A three-wheeled outdoor robot carries its nose on one bought swivel caster. This part joins the caster to the frame. Datum: the swivel axis, x forward.

1. The frame offers one steel cross tube, 25 mm square and 200 mm long, from x = −80 to −55. The caster hangs below its underside, and up to 12 mm may be taken up between them.
2. The caster's plate is 104 × 90 mm and 4 mm thick, with M8 screws from below at (±40, ±33). They need a full diameter of thread.
3. A charging coupler lies on top, held by one M4 screw at (22, 36). Its plug goes in from y = 54 outward, and a hand reaches it from below.
4. Bumps push the wheel up with 600 N, as far as 30 mm ahead of the swivel.
5. Turf, dust and paint splashes.
6. 150 a year.

The load reaches 85 mm ahead of the tube's front face, so the part is a short cantilever: 600 × 85 = 51 N m. A plate 100 mm wide and 8 mm thick sees 51,000 / 1,067 = 48 MPa, which S235 carries easily. Strength would allow less. The thickness comes from the screws, because 8 mm gives M8 its full diameter of thread without nuts above.

The plate runs from 86 mm behind the swivel to 54 mm ahead. That leaves 6 mm behind the tube for a weld and covers the caster's plate at the front. Its sides end at 50 mm, short of the coupler's plug, so a hand can get past.

It is a flat laser-cut blank with 6 mm corners, four M8 threads and one M4. The threads are tapped in a jig, and the pad is powder coated together with the frame.

The model, in build123d:

```python
"""Caster pad."""

from build123d import *

WHEELBASE = 400
TRAIL, CASTER_BOLTS = 30, [(x, y) for x in (-40, 40) for y in (-33, 33)]
SWIVEL_X = WHEELBASE - TRAIL
TUBE = 25
RAIL_X = (-140, 315)
PAD_T = 8
COUPLER_AT = (392, 36)
CUT = Mode.SUBTRACT


def flat_plate(x, y, thick, corner, *holes):
    """A laser-cut plate on z = 0; each group of holes is (diameter, centres)."""
    with BuildPart() as plate:
        with BuildSketch():
            with Locations((sum(x) / 2, sum(y) / 2)):
                RectangleRounded(x[1] - x[0], y[1] - y[0], corner)
            for d, centres in holes:
                with Locations(centres):
                    Circle(d / 2, mode=CUT)
        extrude(amount=thick)
    return plate.part


def shifted(origin, points):
    return [(origin[0] + x, origin[1] + y) for x, y in points]


PAD_COUPLER = shifted((-SWIVEL_X, 0), [COUPLER_AT])

result = flat_plate((RAIL_X[1] - TUBE - 6 - SWIVEL_X, 54), (-50, 50), PAD_T, 6, (8, CASTER_BOLTS), (4, PAD_COUPLER))
```
